In our diffusion pump the purest oil vapour rises from the middle of the boiler and must reach the top jet without mixing with the rest. We need the duct that carries it.

Heights are from the boiler floor, on the pump's axis. The duct hangs from the third jet stage, a 1 mm stainless shell whose flat top has a 51.15 mm hole; the outer face of that top is 343 mm up, and the second stage stands on it, close round the hole. At the bottom it stands in a ring channel between fins, from radius 22 to 32 mm. Cold oil is 19.5 mm deep and must be able to flow in to the middle. A 6 mm rod runs up the centre. At the top jet the vapour leaves through 231 mm² of holes. Vapour for the second jet climbs outside the duct, in a neck of 66 mm bore.

It lives in silicone oil and vapour at up to about 240 °C, under vacuum, and is taken out for washing. Quantity: 400 a year.

A plain piece of 304 tube does this job, sawn square at both ends. The diameter is 50.8 mm, which leaves 0.35 mm in the third stage's hole for welding. The 1.2 mm wall is close to the 1 mm sheet it is welded to, so both edges melt alike. The weld is dressed flush on top, so that the second stage sits flat.

Inside, less the rod, about 1,810 mm² is open. That is nearly eight times the holes at the top jet, so the holes set the flow and the tube does not.

The length is 341.5 mm. With its upper end flush, the lower end stops 1.5 mm above the floor, about 18 mm under the cold oil. The oil closes the end against vapour from the outer boiler, while fresh oil still enters through π × 49.6 × 1.5 = 234 mm². In its channel the tube clears the inner fin by 2.2 mm and the outer one by 6.6 mm.

The part in OpenSCAD (millimetres):

```openscad
// Fractionating tube. z = 0 is its upper end, and z runs down toward the boiler.
// The levels FLOOR_Z, GUTTER_Z, BASE_Z and THIRD_Z count down from the pump's inlet face.

$fn = 96;

WELD_PLAY = 0.35;  // on the diameter, where spun, cut or drawn pieces are welded in
FLOOR_Z = 472;
GUTTER_DEPTH = 4;
GUTTER_Z = FLOOR_Z + GUTTER_DEPTH;
JET_T = 1;
CHIMNEY_D = 50.8;  // it feeds the top jet; the ring of space round it feeds the second
CHIMNEY_WALL = 1.2;
CHIMNEY_GAP = 1.5;
JET_BASE = [[36, 0], [50, 0], [50, 31], [71, 48], [71, 84], [78, 105], [78, 216], [93.7, 216], [93.7, 258]];
THIRD_STAGE = [[(CHIMNEY_D + WELD_PLAY) / 2, 0], [33, 0], [33, 18], [39, 24], [39, 87], [51.35, 87], [51.35, 94], [83, 149]];
BASE_Z = GUTTER_Z - JET_BASE[len(JET_BASE) - 1][1];
THIRD_Z = BASE_Z - JET_T - THIRD_STAGE[4][1];
CHIMNEY_L = FLOOR_Z - CHIMNEY_GAP - THIRD_Z + JET_T;  // welded flush in the third stage, it ends under the oil
outside = CHIMNEY_D;
bore = CHIMNEY_D - 2 * CHIMNEY_WALL;
height = CHIMNEY_L;
eps = 0.01;

difference() {
    cylinder(d = outside, h = height);
    translate([0, 0, -eps])
        cylinder(d = bore, h = height + 2 * eps);
}
```
